Design the cross-piece that holds the sides of a floor robot's front cover. Sizes are from the robot's middle plane, the floor and the drive axle.

- It joins two upright steel arms, 4 mm thick, with inner faces 195 each side of the middle. Their top edges are level at 198 high, from 230 to 304 ahead of the axle.
- The cover is 3 mm plastic. Its side walls take one M5 screw each, 267 ahead and 152 high. There the wall's inner face is 249 from the middle and leans inward by 5.3 degrees going up.
- Above is the cover's roof, inner face 202 high. From 218 outward it slopes down, and meets the side walls about 171 high. Below, a fixed spine reaches 198 high in the middle.
- Someone tipping up the cover may pull 100 N on one side.
- Wet, with splashes of detergent.
- 200 a year.

There are only 4 mm between the arms' top edges and the roof, so the part has to be a flat strip there. I use 3 mm steel, 26 wide, laid on the arms and welded. Its top is then at 201, 1 mm under the roof. Its underside, at 198, is level with the top of the spine: with no gap, the strip would land there each time the cover is let down, and chafe the coating. Raised by 1 mm, it would touch the roof instead. So I ask the spine's designer to cut the spine's top edges down by 1 mm, to 197, from 250 to 285 ahead of the axle. The strip lies from 254 to 280 ahead, and then clears them by 1 mm. The spine doesn't have this cut yet: it is still at 198, and must be cut before the strip is made.

Past the arms, the strip bends down at 210 from the middle and slopes out to the wall. A second bend sets a tab parallel to the wall's lean of 5.3 degrees, so the screw pulls two flat faces together. Each tab has a 5.5 hole, with room for an M5 nut welded behind it, because 3 mm is little for a thread that is used at service.

A pull of 100 N acts about 50 outside the arm. That is 5 N m on a section modulus of 26 × 3²/6 = 39 mm³, or 128 MPa, against 235 for S235.

The blank is laser-cut and bent four times, with no tool of its own. Powder coating after welding keeps the water off.

The part in CadQuery (millimetres):

```python
"""Cover bar."""

import cadquery as cq

SIDES = (1, -1)  # left, right
CLEARANCE = {3: 3.4, 4: 4.5, 5: 5.5, 6: 6.6, 8: 9}  # ISO 273 medium
WALL = 3  # formed covers
COVER_ROWS = [(20, 264, -498, 85), (172, 250, -472, 80), (205, 220, -448, 55)]
COVER_SCREW_Y, COVER_SCREW_Z = -267, 152
THIN = 3
SPINE_Z = 176
SPINE_H = 22
BAR_W = 26


def mitred(points, by):
    """A polyline moved square to itself, to its left."""
    ways = [(cq.Vector(b) - cq.Vector(a)).normalized() for a, b in zip(points, points[1:])]
    lefts = [cq.Vector(-w.y, w.x) for w in (ways[0], *ways, ways[-1])]
    return [
        (cq.Vector(p) + (a + b) * (by / (1 + a.dot(b)))).toTuple()[:2]
        for p, a, b in zip(points, lefts, lefts[1:])
    ]


def on_cover(side, z, along):
    """The plane on the cover's side wall; along is the y on it."""
    (low, half_low, *_), (high, half_high, *_) = COVER_ROWS[:2]
    x = half_low + (half_high - half_low) * (z - low) / (high - low)
    return cq.Plane(
        origin=(side * x, along, z),
        xDir=(0, side, 0),
        normal=(side * (high - low), 0, half_low - half_high),
    )


COVER_SCREWS = [on_cover(s, COVER_SCREW_Z, COVER_SCREW_Y) for s in SIDES]

tab = [COVER_SCREWS[0].toWorldCoords((0, up, -WALL)) for up in (-14, 13)]
half = [*((p.x, p.z) for p in tab), (COVER_ROWS[2][1] - 10, SPINE_Z + SPINE_H + THIN)]
outer = [*half, *((-x, z) for x, z in half[::-1])]
inner = mitred(outer, THIN)

bar = (
    cq.Workplane("XZ", origin=(0, COVER_SCREW_Y, 0))
    .polyline([*outer, *inner[::-1]])
    .close()
    .extrude(BAR_W / 2, both=True)
)
for line, radius in ((outer, 2 * THIN), (inner, THIN)):
    bends = [
        bar.edges("|Y").edges(cq.selectors.NearestToPointSelector((x, COVER_SCREW_Y, z))).val()
        for x, z in line[1:-1]
    ]
    bar = bar.newObject(bends).fillet(radius)

for screw in COVER_SCREWS:
    bar = bar.cut(cq.Workplane(screw).circle(CLEARANCE[5] / 2).extrude(12, both=True))

result = bar
```
